- Winding of one stator tooth in a 750 W servo motor; twelve teeth, 30 degrees apart. Datum: motor axis x = 0, tooth along x, z = 0 at mid-stack; mm.
- Four coils in series make a phase of 136 turns.
- The former is 7.0 wide and 43.1 long, with end corners of radius 1.5. Its cheeks leave x = 24.5 to 32.25. The outer cheek stands 4.3 above the stack; at the rear a slot through it, y = 3.5 to 4.7 with its floor 0.4 above the stack, lets the first lead out.
- The neighbouring coils are alike, with a separator 0.125 thick on the slot's middle line.
- The ends hook round two pins of 0.8 diameter at x = 33.5, y = ±6.55, both at the rear. A board lies 6 above the stack's end, at z = 26.
- 5.1 A continuous, 15.5 A for 3 s, fed by fast switching from 310 V.
- Potted; about 120 °C.
- 600,000 a year.

With 34 turns fixed, the thickest wire that fits gives the least heat. That is 0.75 copper, 0.81 over its enamel.

The slot narrows toward the axis, so the layers get shorter as they build up: 9, 8, 7, 7 and 3 turns, at a pitch of 0.85. The last layer stays near the yoke. Its tightest wire ends 0.07 from the slot's middle line, just enough for half the separator. The top of the coil is 5.8 above the stack, 0.2 under the board.

The wire steps to the next row in the last bend of each turn, at the coil's end. The legs in the slot therefore lie straight and pack closely.

A turn averages 109 mm, so the coil holds 3.7 m of wire, 0.14 ohm cold and 0.20 ohm hot. At 5.1 A it gives off 5 W, which the potting must carry away. Both ends finish in a small hook round a pin. Class 200 enamel does not burn off in solder, so the last 3 mm of each end must be stripped, by laser or blade, before it is hooked.

CAD program (build123d, mm):

```python
"""Coil. z = 0 is the middle of the stack. A bend that steps aside lies aslant, and the wire eases into it and out of it."""

from build123d import *

STACK_L = 40
YOKE_X = 32.5
TOOTH_W = 6.5
FILM = 0.25
SADDLE_H, SADDLE_R = 1.55, 1.5
PIN_X = 33.5
COPPER_D, ENAMEL = 0.75, 0.03  # grade 2 winding wire, class 200, for inverter duty
WIRE_D, WIRE_PITCH, WIRE_GAP, WIRE_EASE = COPPER_D + 2 * ENAMEL, 0.85, 0.45, 0.07
LAYERS = [range(0, 9), range(7, -1, -1), range(1, 8), range(6, -1, -1), range(1, 4)]  # 34 turns: each layer's rows, from the yoke
LEAD_R, LEAD_LOW, LEAD_HIGH, LEAD_TAIL = 0.8, 0.85, 4.9, 0.3  # over the core: where the first lead leaves its slot, and where both hook round their pins
ROW_0, LAYER_0 = YOKE_X - FILM - WIRE_GAP, TOOTH_W / 2 + FILM + WIRE_GAP
PIN_Y = LAYER_0 + (len(LAYERS) - 1) * WIRE_PITCH - LEAD_R
COIL_START, COIL_HEADING = (PIN_X - LEAD_R, PIN_Y - LEAD_TAIL, STACK_L / 2 + LEAD_HIGH), (0, 1, 0)


def coil_bends():
    """The wire from one pin to the other, as (straight, then the radius of a quarter bend, the heading after it, its step toward the yoke)."""
    radius, rear = SADDLE_R + WIRE_GAP, SADDLE_H - SADDLE_R
    across, along = 2 * (LAYER_0 - radius), STACK_L + 2 * rear
    forward, back, left, right, out, inward = (0, 0, -1), (0, 0, 1), (0, -1, 0), (0, 1, 0), (1, 0, 0), (-1, 0, 0)
    first_lead = [(LEAD_TAIL, out), (0, left), (PIN_Y - LAYER_0 - LEAD_R, forward), (LEAD_HIGH - LEAD_LOW - 2 * LEAD_R, inward), (PIN_X - ROW_0 - LEAD_R, forward)]
    last_lead = [(along - rear + LEAD_HIGH - LEAD_R, out), (PIN_X - ROW_0 + LAYERS[-1][-1] * WIRE_PITCH - LEAD_R, right), (0, inward)]
    turns = [(row, radius + layer * WIRE_PITCH) for layer, rows in enumerate(LAYERS) for row in rows]
    bends, side = [(straight, LEAD_R, after, 0) for straight, after in first_lead], along - rear + LEAD_LOW - LEAD_R
    for (row, r), (next_row, next_r) in zip(turns, turns[1:] + turns[-1:]):
        step, rise = (row - next_row) * WIRE_PITCH, next_r - r
        bends += [(side, r, left, 0), (across, r, back, 0), (along + rise, r, right, 0), (across, next_r, forward, step)]
        side = along
    return bends[:-2] + [(straight, LEAD_R, after, 0) for straight, after in last_lead]


at = end = Vector(COIL_START)
heading = Vector(COIL_HEADING)
with BuildPart() as coil:
    with BuildLine() as wire:
        for straight, r, after, step in coil_bends():
            begin, after, aside = end + heading * straight, Vector(after), Vector(step / 2, 0, 0)
            end = begin + (heading + after) * r + aside * 2
            into, out = (heading * r + aside).normalized(), (after * r + aside).normalized()
            points = [begin - heading * WIRE_EASE, begin + into * WIRE_EASE, end - out * WIRE_EASE, end + after * WIRE_EASE] if step else [begin, end]
            if straight:
                Line(at, points[0])
            for first, second, tangent in zip(points, points[1:], (heading, into, out)):
                TangentArc(first, second, tangent=tangent)
            at, heading = points[-1], after
        Line(at, at + heading * LEAD_TAIL)
    with BuildSketch(Plane(COIL_START, z_dir=COIL_HEADING)):
        Circle(WIRE_D / 2)
    sweep(path=wire.wire())

result = coil.part
```
